Housing tube of a plug-in mains timer. Datum: centreline, z = 0 at the face, forward positive, mm.

- Bezel 48 square from z -3 to -6; body passes a 45 cutout; rear at -70.5.
- Front frame: 41.6 square tray, z -3 to -7. Four mid-side spring arms, 6 wide, have barbs reaching 20.7 from the centreline, faces at -16.7. Its top edge has a keying groove 8.2 x 1.1 x 0.7.
- A disc inside reaches x 22.4 at z -3.3.
- Base: 42.1 square, rim at -63.5; barbs 10.2 wide at y ±6.7, left and right, faces at -67.9.
- Board 41.2 x 1.6, centred on y 15.3, z -19.5 to -67.9; one way up only.
- Adapter ratchets, every side: ten grooves from z -18.4, pitch 1.6, depth 0.5, 2.1 to 7.5 off centre.
- Socket hooks 6 wide, top and bottom, z -65.5 to -68.5.
- Flame-retardant, 55 C ambient. Up to four mould slides, no collapsing core. 100,000 a year.

The case has to hold a frame at one end and a plug base at the other, with catches deep inside and no collapsing core. So the bore narrows from 42.4 mm at the rear to 41.5 mm at z -16.5, then widens again forward. Two plain cores meet there and form four catches, 0.6 mm high, with a ramp in front and a square face behind.

PC-ABS V0, injection moulded, gives a tough, flame-retardant wall. It is 1.2 mm at the rear and about 1.0 mm under the ratchets. Four slides form slots and ratchets. The ratchets' square flanks face the bezel to hold the adapter.

Ribs leave a groove for the 1.6 mm board, 1.9 mm wide at its front end and opening to a 3.9 mm funnel at the rear. A second pair at the opposite height bars a board that comes upside down. A tongue in the seam keys the frame, and the mouth is widened to 45.4 mm for the disc.

The model, in build123d:

```python
"""Case."""

from math import radians, tan
from build123d import *

DRAFT = 0.5
PLAY = 0.1  # a side, between moulded pieces
END_PLAY = 0.2  # along the axis, at latches and behind what is trapped
UP = (Align.CENTER, Align.CENTER, Align.MIN)
DOWN = (Align.CENTER, Align.CENTER, Align.MAX)
BEZEL, CASE, CORNER_R = 48, 44.8, 0.9
SEAM_Z, BEZEL_Z, REAR_Z = -3, -6, -70.5
REAR_BORE, WAIST_Z = 42.4, -16.5  # the bore is narrowest at the catches
WAIST = REAR_BORE - 2 * (WAIST_Z - REAR_Z) * tan(radians(DRAFT))
MOUTH, MOUTH_DEEP = 45.4, 0.6  # room for the mode disc
CATCH_H, CATCH_W = 0.6, 7
NOTCH_AT, NOTCH_W, NOTCH_DEEP = 15.3, 7.2, 1.5
TONGUE_W, TONGUE_T, TONGUE_H = 8, 1, 0.6  # in the seam, on top: the frame latches only this way up
RACK_Z, RACK_PITCH, RACK_TEETH, RACK_W, RACK_LANE, RACK_DEEP = -18.4, 1.6, 10, 15, 4.2, 0.5  # ratchet for the panel adapter
RACK_GROOVE, RACK_RAMP = 1.3, 0.9
SLOT_Z, LATCH_AT, LATCH_W, LATCH_L, HOOK_W, HOOK_L = -65.5, 6.7, 10.6, 2.4, 6.2, 3.2
GUIDE_X, GUIDE_W, GUIDE_H, GUIDE_GAP, FUNNEL_W, FUNNEL_L = 19.2, 2, 2.8, 1.9, 3.9, 6  # ribs that guide the power board and stop the base
BOARD_T = 1.6
POWER_Y = 14.5
BASE = 42.1
BASE_RIM_Z = -63.5


def tongue(play=0):
    return Pos(0, (BEZEL - TONGUE_T) / 2, SEAM_Z) * Box(TONGUE_W + 2 * play, TONGUE_T + 2 * play, TONGUE_H + play, align=UP, mode=Mode.PRIVATE)


board_y, guide_end_z = POWER_Y + BOARD_T / 2, BASE_RIM_Z + END_PLAY
with BuildPart() as case:
    with BuildSketch(Plane.XY.offset(SEAM_Z)):
        RectangleRounded(BEZEL, BEZEL, CORNER_R)
    extrude(amount=BEZEL_Z - SEAM_Z)
    with BuildSketch(Plane.XY.offset(BEZEL_Z)):
        with PolarLocations(BEZEL / 2, 4), GridLocations(0, 2 * NOTCH_AT, 1, 2):
            Rectangle(BEZEL - CASE, NOTCH_W)
    extrude(amount=NOTCH_DEEP, mode=Mode.SUBTRACT)
    with BuildSketch(Plane.XY.offset(BEZEL_Z)):
        RectangleRounded(CASE, CASE, CORNER_R)
    extrude(amount=REAR_Z - BEZEL_Z)
    with BuildSketch(Plane.XY.offset(REAR_Z)):
        RectangleRounded(REAR_BORE, REAR_BORE, CORNER_R)
    extrude(amount=WAIST_Z - REAR_Z, taper=DRAFT, mode=Mode.SUBTRACT)
    with BuildSketch(Plane.XY.offset(WAIST_Z)):
        Rectangle(WAIST + PLAY, WAIST + PLAY)
    extrude(amount=SEAM_Z - WAIST_Z, taper=-DRAFT, mode=Mode.SUBTRACT)
    with Locations((0, 0, SEAM_Z)):
        Box(MOUTH, MOUTH, MOUTH_DEEP, align=DOWN, mode=Mode.SUBTRACT)
    add(tongue())
    for turn in range(0, 360, 90):  # all four sides alike
        side = Plane.XZ.rotated((0, 0, turn))
        with BuildSketch(side):  # ratchet teeth: their square flanks face the bezel and hold the adapter
            with Locations([(CASE / 2, RACK_Z - k * RACK_PITCH) for k in range(RACK_TEETH)]):
                Polygon((0, 0), (-RACK_DEEP, -RACK_RAMP), (-RACK_DEEP, -RACK_GROOVE), (0, -RACK_GROOVE), align=None)
        extrude(amount=RACK_W / 2, both=True, mode=Mode.SUBTRACT)
        with BuildSketch(side):  # the lane between them
            with Locations((CASE / 2, RACK_Z)):
                Rectangle(RACK_DEEP, (RACK_TEETH - 1) * RACK_PITCH + RACK_GROOVE, align=Align.MAX)
        extrude(amount=RACK_LANE / 2, both=True, mode=Mode.SUBTRACT)
        with BuildSketch(side):  # catch for the frame's arm
            with Locations((WAIST / 2, WAIST_Z)):
                Polygon((-CATCH_H, 0), (0.3, 0), (0.3, 2.5), (-CATCH_H, 0.5), align=None)
        extrude(amount=CATCH_W / 2, both=True)
    with BuildSketch(Plane.XY.offset(WAIST_Z)):
        with Locations((GUIDE_X, board_y)), GridLocations(0, GUIDE_GAP + GUIDE_W, 1, 2):
            Rectangle(GUIDE_H, GUIDE_W, align=(Align.MIN, Align.CENTER))
        with Locations((GUIDE_X, -board_y)):  # bars a board that comes upside down
            Rectangle(GUIDE_H, GUIDE_W, align=(Align.MIN, Align.CENTER))
        mirror(about=Plane.YZ)
    extrude(amount=guide_end_z - WAIST_Z, taper=DRAFT)
    with BuildSketch(Plane.YZ), Locations((board_y, guide_end_z)):  # leads the board in
        Polygon((-FUNNEL_W / 2, 0), (FUNNEL_W / 2, 0), (0, FUNNEL_L), align=None)
    extrude(amount=BASE / 2, both=True, mode=Mode.SUBTRACT)
    with Locations((0, 0, SLOT_Z)):
        Box(HOOK_W, BEZEL, HOOK_L, align=DOWN, mode=Mode.SUBTRACT)  # for the socket's hooks
        with GridLocations(0, 2 * LATCH_AT, 1, 2):
            Box(BEZEL, LATCH_W, LATCH_L, align=DOWN, mode=Mode.SUBTRACT)  # for the base's barbs

result = case.part
```
